The tool drive of a small robot hangs under its wrist. An adapter is needed between the two, 1,000 a year. Datum: tool axis; wrist face at z = 0, tool downward.

1. Wrist foot: x from -43 to 31; 62 mm wide behind x = -23, 48 mm wide ahead of it. M3 threads at (-37, ±18) and (24, ±27); Ø3 dowels at (16, ±27).
2. Gearhead: Ø62 body with its face at z = -4, Ø37 spigot reaching up into the wrist, six M3 threads on a 54 mm circle, the first at 15°.
3. The gearhead is fitted first, then the set goes up to the wrist. Nothing may stand proud of the wrist face.
4. Loads: 25 N m tilting, 12 N m about the tool axis.
5. Indoor air; the edge stays visible. The turning tool flange below has a dot that looks to +x at the axis's origin; it needs a fixed dot above it.

Two screw patterns overlap here, so they are driven from opposite sides. The six gearhead screws come from the wrist side and are countersunk, because parts of the wrist's foot lie over them. The four wrist screws come from below, outside the Ø62 body, where a driver still reaches them.

The plate is 4 mm thick, as the two faces require. The countersinks still leave over 2 mm of straight hole under the heads.

A 37 mm H7 bore centres the gearhead. The spigot enters from below, where a lead-in on the wrist side alone would leave it a sharp edge, so both edges have a 0.5 mm chamfer, with 3 mm of straight bore between them. A double-angle cutter reaches the lower edge through the bore, in the same set-up. Two reamed 3 mm holes take the dowels, so the drive goes back to the same place after service and the screws need not locate it.

I mill it from 6061-T6 plate in two set-ups, which gives the bore and dowel holes their accuracy. The outline follows the foot, 62 mm wide at the back and 46 mm at the front. A small dot on the rear edge marks the axis's origin.

CAD program (build123d, mm):

```python
"""End plate. Here z = 0 is its lower face, on the gearhead; the wrist face lies at z = 4."""

import math
from types import SimpleNamespace as Sizes
from build123d import *

ORIGIN_DOT = 2.5
LEAD_IN = 0.5
CLEARANCE = {2.5: 2.9, 3: 3.4, 4: 4.5, 5: 5.5, 6: 6.6, 8: 9}
SMALL_DOWEL = (3, 8)
WRIST_HALF = 24
WRIST_FRONT = -43
WRIST_BACK = 31
WRIST_FOOT_HALF = 31
WRIST_FOOT_X = -23
END_PLATE_T, END_SCREWS, END_DOWELS = 4, [(-37, 18), (-37, -18), (24, 27), (24, -27)], [(16, 27), (16, -27)]
GEARHEAD = Sizes(od=62, face=-70, out_z=-71.5, out_d=38, spigot=37, top=-42, pcd=54, ratio=50)


def polar(r, angle, x=0, y=0):
    return x + r * math.cos(math.radians(angle)), y + r * math.sin(math.radians(angle))


def ring_of(pcd, count, start=0):
    return [polar(pcd / 2, start + 360 * k / count) for k in range(count)]


def rounded(points, radius=3):
    """The outline of a polygon with rounded corners; a point's third number is its own radius."""
    circles = []
    for before, point, after in zip(points[-1:] + points[:-1], points, points[1:] + points[:1]):
        here = Vector(point[:2])
        u, v = (Vector(before[:2]) - here).normalized(), (Vector(after[:2]) - here).normalized()
        r = point[2] if len(point) > 2 else radius
        centre = here + (u + v) * (r / u.cross(v).length)
        circles.append((centre.X, centre.Y, math.copysign(r, v.cross(u).Z)))
    return circles


def arcs(outline):
    """Start, middle and end of the arc on each circle of an outline."""
    normals = [math.degrees(math.atan2(b[1] - a[1], b[0] - a[0]) - math.acos((a[2] - b[2]) / math.dist(a[:2], b[:2])))
               for a, b in zip(outline, outline[1:] + outline[:1])]
    found = []
    for (x, y, r), start, end in zip(outline, normals[-1:] + normals[:-1], normals):
        sweep = (end - start) % 360 if r > 0 else -((start - end) % 360)
        found.append([polar(r, start + sweep * part, x, y) for part in (0, 0.5, 1)])
    return found


def wire(outline):
    if len(outline) == 1:
        return Wire.make_circle(outline[0][2], Plane(origin=(*outline[0][:2], 0)))
    bends = arcs(outline)
    return Wire([edge for bend, after in zip(bends, bends[1:] + bends[:1]) for edge in (Edge.make_three_point_arc(*bend), Edge.make_line(bend[2], after[0]))])


def prism(outline, plane, low, high):
    return Solid.extrude(plane.offset(low) * Face(wire(outline)), plane.z_dir * (high - low))


def spun(profile, plane=Plane.XY):
    """A profile of (radius, height) turned about the plane's normal."""
    return plane * Solid.revolve(Face(Wire.make_polygon([(r, 0, z) for r, z in profile])), 360, Axis.Z)


def above(z):
    return Plane.XY.offset(z)


def ahead(x):
    """The plane at x that looks to -x; its coordinates are -y and z."""
    return Plane((x, 0, 0), (0, -1, 0), (-1, 0, 0))


def reverse(plane, height=0):
    return Plane(plane.origin + plane.z_dir * height, plane.x_dir, -plane.z_dir)


def bored(name, plane, d, depth, cored=0, fit=True, over=0, sized=True):
    """fit: with a lead-in; sized: brought to size in this set-up."""
    return Sizes(kind="bore", name=name, plane=plane, d=d, depth=depth, cored=cored, fit=fit, over=over, sized=sized)


def drilled(name, plane, points, d, depth, over=0, point=140):
    return Sizes(kind="drill", name=name, plane=plane, points=points, d=d, depth=depth, over=over, point=point)


def countersunk(name, plane, points, m):
    return Sizes(kind="cone", name=name, plane=plane, points=points, d=2.24 * m + 0.1, over=0)


def chamfered(name, plane, points, d):
    """A lead-in at the mouth of a hole that is already there."""
    return Sizes(kind="cone", name=name, plane=plane, points=points, d=d + 2 * LEAD_IN, over=0)


def reamed(name, plane, points, d, depth):
    return Sizes(kind="ream", name=name, plane=plane, points=points, d=d, depth=depth, over=0)


def drill_point(d, angle=140):
    return d / 2 / math.tan(math.radians(angle / 2))


def swept_by(cut):
    """The solids that one feature takes away."""
    if cut.kind == "face":
        x0, y0, x1, y1 = cut.area
        return [cut.plane * Pos(x0, y0) * Solid.make_box(x1 - x0, y1 - y0, cut.over)]
    if cut.kind == "pocket":
        return [prism(cut.outline, cut.plane, -cut.depth, cut.over)]
    if cut.kind == "ring":
        return [spun([(cut.inner, -cut.depth), (cut.outer, -cut.depth), (cut.outer, 0), (cut.inner, 0)], cut.plane)]
    r = cut.d / 2
    if cut.kind == "back":
        return [prism([(0, 0, r)], cut.plane, -cut.depth, 0)]
    top = cut.over + 0.2
    if cut.kind == "bore":
        mouth = [(r, -LEAD_IN), (r + LEAD_IN, 0), (r + LEAD_IN, 0.01), (0, 0.01)] if cut.fit else [(r, cut.over), (0, cut.over)]
        return [spun([(0, -cut.depth), (r, -cut.depth), *mouth], cut.plane)]
    if cut.kind == "tap":
        core = r - cut.pitch / 2
        profile = [(0, -cut.depth - drill_point(2 * core)), (core, -cut.depth), (core, -cut.thread), (r, -cut.thread), (r, 0), (0, 0)]
    elif cut.kind == "ream":
        core = r - 0.1
        profile = [(0, -cut.depth - 1 - drill_point(2 * core)), (core, -cut.depth - 1), (core, -cut.depth), (r, -cut.depth), (r, 0), (0, 0)]
    elif cut.kind == "cone":
        profile = [(0, -r), (r, 0), (0, 0)]
    else:
        profile = [(0, -cut.depth - (drill_point(cut.d, cut.point) if cut.kind == "drill" else 0)), (r, -cut.depth), (r, cut.over), (0, cut.over)]
    hole = spun(profile)
    return [cut.plane * Pos(*point) * hole for point in cut.points]


def machine(cuts):
    """Takes the features off the part that is being built."""
    for cut in cuts:
        add(swept_by(cut), mode=Mode.SUBTRACT)


def origin_dot(plane, point=(0, 0), tip=118):
    return drilled("Origin mark", plane, [point], ORIGIN_DOT, 1, over=1, point=tip)


def flat(outline, thickness, points=(), d=CLEARANCE[3]):
    """A flat plate on z = 0 with holes."""
    with BuildPart() as plate:
        with BuildSketch():
            add(Face(wire(outline)))
            if points:
                with Locations(*points):
                    Circle(d / 2, mode=Mode.SUBTRACT)
        extrude(amount=thickness)
    return plate.part


END_PLATE_OUTLINE = rounded([(WRIST_FRONT, 1 - WRIST_HALF, 4), (WRIST_FOOT_X - 6, 1 - WRIST_HALF, 6), (WRIST_FOOT_X + 2, -WRIST_FOOT_HALF), (WRIST_BACK, -WRIST_FOOT_HALF),
                             (WRIST_BACK, WRIST_FOOT_HALF), (WRIST_FOOT_X + 2, WRIST_FOOT_HALF), (WRIST_FOOT_X - 6, WRIST_HALF - 1, 6), (WRIST_FRONT, WRIST_HALF - 1, 4)])
GEARHEAD_SCREWS, END_PLATE_MARK = ring_of(GEARHEAD.pcd, 6, 15), [origin_dot(reverse(ahead(WRIST_BACK)), (0, -END_PLATE_T / 2))]
END_PLATE_CUTS = [bored("Gearhead pilot H7", above(END_PLATE_T), GEARHEAD.spigot, END_PLATE_T + 0.5),
                  chamfered("Lead-in for the spigot", reverse(above(0)), [(0, 0)], GEARHEAD.spigot),  # cut through the bore, from the wrist side
                  drilled("Screws", above(END_PLATE_T), END_SCREWS + GEARHEAD_SCREWS, CLEARANCE[3], END_PLATE_T + 0.5),
                  reamed("Dowels", above(END_PLATE_T), END_DOWELS, SMALL_DOWEL[0], END_PLATE_T + 0.5),
                  countersunk("Gearhead screws", above(END_PLATE_T), GEARHEAD_SCREWS, 3)]

with BuildPart() as plate:
    add(flat(END_PLATE_OUTLINE, END_PLATE_T))
    machine(END_PLATE_CUTS + END_PLATE_MARK)

result = plate.part
```
